Design the lid for a motor's terminal box. The box rim is 83.6 mm square with 6 mm corners and has M4 threads on a 71 mm square; a flat gasket lies between. Inside are a terminal strip and stiff leads, so any extra height helps to stow them. The lid may stand up to 20 mm above the rim. An electrician must get a hexagon key straight onto the screws, and the heads shouldn't be the highest points, since parcels sometimes brush past. IP54, painted, 2,000 a year.

Two wishes pull apart: height for the leads, and low screws. So the lid has two levels. A rim 7 mm high follows the box, and a crown rises to 13.5 mm but leaves the four corners free. The M4 heads sit on the low corners, open to the key, and end 2.5 mm below the crown.

Underneath, the lid is hollow to a depth of 10.7 mm, which gives the leads their room and leaves a 2.8 mm roof. The wall ends in a flat land about 4 mm wide on the gasket, solid at the corners where the screws pull.

I die cast it in A380: the stepped shell comes out nearly finished, with 8° on the crown's sides and 5° inside for release. Only four 4.5 mm holes are drilled.

The part in CadQuery (millimetres):

```python
"""Box lid."""

import cadquery as cq

CLEAR = {3: 3.4, 4: 4.5, 5: 5.5, 6: 6.6, 8: 9, 10: 11}
DIE_DRAFT = 1.5
BOX = 84
BOX_R = 6
BOX_WALL = 2.8
LID_SCREWS = 71
LID_RIM_H = 7
LID_H = 13.5
LID_INSET = 2
LID_CORNER = 15


def square_of(width, height=None):
    return [(i * width / 2, j * (height or width) / 2) for i, j in ((1, 1), (-1, 1), (-1, -1), (1, -1))]


def drafted(outline, z, depth, angle, radius):
    """Drafted boss or pocket: it narrows from the outline toward an end whose edge is rounded."""
    return (
        cq.Workplane("XY", origin=(0, 0, z))
        .placeSketch(outline)
        .extrude(depth, taper=angle)
        .faces(">Z")
        .edges()
        .fillet(radius)
    )


def box_outline(width, height, radius):
    return cq.Sketch().rect(width, height).vertices().fillet(radius).reset()


def lid_crown(inset):
    corner = 2 * (LID_CORNER + inset - LID_INSET)
    return (
        cq.Sketch()
        .rect(BOX - 2 * inset, BOX - 2 * inset)
        .push(square_of(BOX))
        .rect(corner, corner, mode="s")
        .reset()
        .vertices()
        .fillet(4)
        .reset()
    )


def box_lid_casting():
    rim = drafted(box_outline(BOX - 0.4, BOX - 0.4, BOX_R), 0, LID_RIM_H, DIE_DRAFT, 1)
    crown = drafted(lid_crown(LID_INSET), LID_RIM_H, LID_H - LID_RIM_H, 8, 1.5)
    cavity = drafted(lid_crown(LID_INSET + BOX_WALL - 0.5), 0, LID_H - BOX_WALL, 5, 1.5)
    return rim.union(crown).cut(cavity)


lid = (
    box_lid_casting()
    .copyWorkplane(cq.Workplane("XY", origin=(0, 0, LID_H)))
    .pushPoints(square_of(LID_SCREWS))
    .hole(CLEAR[4])
)

result = lid
```
